On top of a robot's turntable, cables leave a fixed tube and pass up through a plate that turns with the table; this part turns with them and keeps dust out of the tube's mouth, which has a bush 88 across that ends level with the table's machined face. From that face as datum, the table has a recess 102 across and 8 deep on the axis, and the plate's underside lies 48 above, with a 76.2 hole and two 22 posts on a 164 circle. A motor stands on the same face, with its flat side 66.25 from the axis. A rubber gasket, 3 thick and 102.4 inside, is to be squeezed to 2.5 on the face, and a split grommet 77.2 across and 20 thick sits half in the plate and half below it, where it must be held and sealed; 120 a year.

The plate can do the clamping, so the hood needs no screws. It is a round cup, upside down, whose top meets the plate at 48 and whose shoulder stands at 2.5, so the posts' height sets the gasket's squeeze.

Below the shoulder a 101.8 spigot enters the 102 recess by 3 and centres the hood. The bore is 95, which clears the fixed bush by 3.5 all round. It narrows to 76.2 for the top 10, where the roof grips the lower half of the grommet. The outside is 120: this gives the gasket a land 8 wide inside the shoulder's chamfer, and clears the motor by 6.25 and the posts by 11.

All of it is round, so I turn it from thick-walled 6061-T6 tube, which wastes little from the bore. It carries little more than the gasket's squeeze.

CAD program (FreeCAD, mm):

```python
"""Cable hood. Turns with the turntable and shuts the J1 tube's mouth. The bridge holds it down on its gasket, and the grommet seals its roof."""

import FreeCAD as App
import Part
from FreeCAD import Vector

EDGE = 0.8
SQUEEZED = 2.5
CABLE_TUBE_BORE = 76.2
GROMMET = 20
ROOF_SEAT = 398
J1_SEAT = 412
BRIDGE_POST = 62
BRIDGE_AT = ROOF_SEAT + BRIDGE_POST
HOOD, HOOD_PILOT, HOOD_BORE = 120, 102, 95


def turned(points, edge=EDGE):
    """A body of revolution about Z from its half section (r, z), with its outside corners broken."""
    area = sum(a[0] * b[1] - b[0] * a[1] for a, b in zip(points, points[1:] + points[:1]))
    points = [Vector(r, z, 0) for r, z in (points if area > 0 else points[::-1])]
    section = []
    for before, corner, after in zip(points[-1:] + points, points, points[1:] + points[:1]):
        come, leave = corner - before, after - corner
        shortest = min(come.Length, leave.Length)
        come.normalize()
        leave.normalize()
        if edge and corner.x > 0 and come.cross(leave).z > 0.99 and shortest > 2.2 * edge:
            section += [corner - come * edge, corner + leave * edge]
        else:
            section.append(corner)
    outline = [Vector(p.x, 0, p.y) for p in section]
    face = Part.Face(Part.makePolygon(outline + outline[:1]))
    return face.revolve(Vector(0, 0, 0), Vector(0, 0, 1), 360)


def steps(z, *lengths):
    """A stepped contour from z on: each (diameter, z at its end)."""
    points = []
    for d, end in lengths:
        points += [(d / 2, z), (d / 2, end)]
        z = end
    return points


def shaft(z, *lengths, bore=0, edge=EDGE):
    """A stepped shaft or sleeve; bore is one diameter or a contour from steps() that runs the same way."""
    inside = bore if isinstance(bore, list) else steps(z, (bore, lengths[-1][1]))
    return turned(steps(z, *lengths) + inside[::-1], edge)


top = BRIDGE_AT - J1_SEAT

result = shaft(-3, (HOOD_PILOT - 0.2, SQUEEZED), (HOOD, top), bore=steps(-3, (HOOD_BORE, top - GROMMET / 2), (CABLE_TUBE_BORE, top)))
Part.show(result)
```
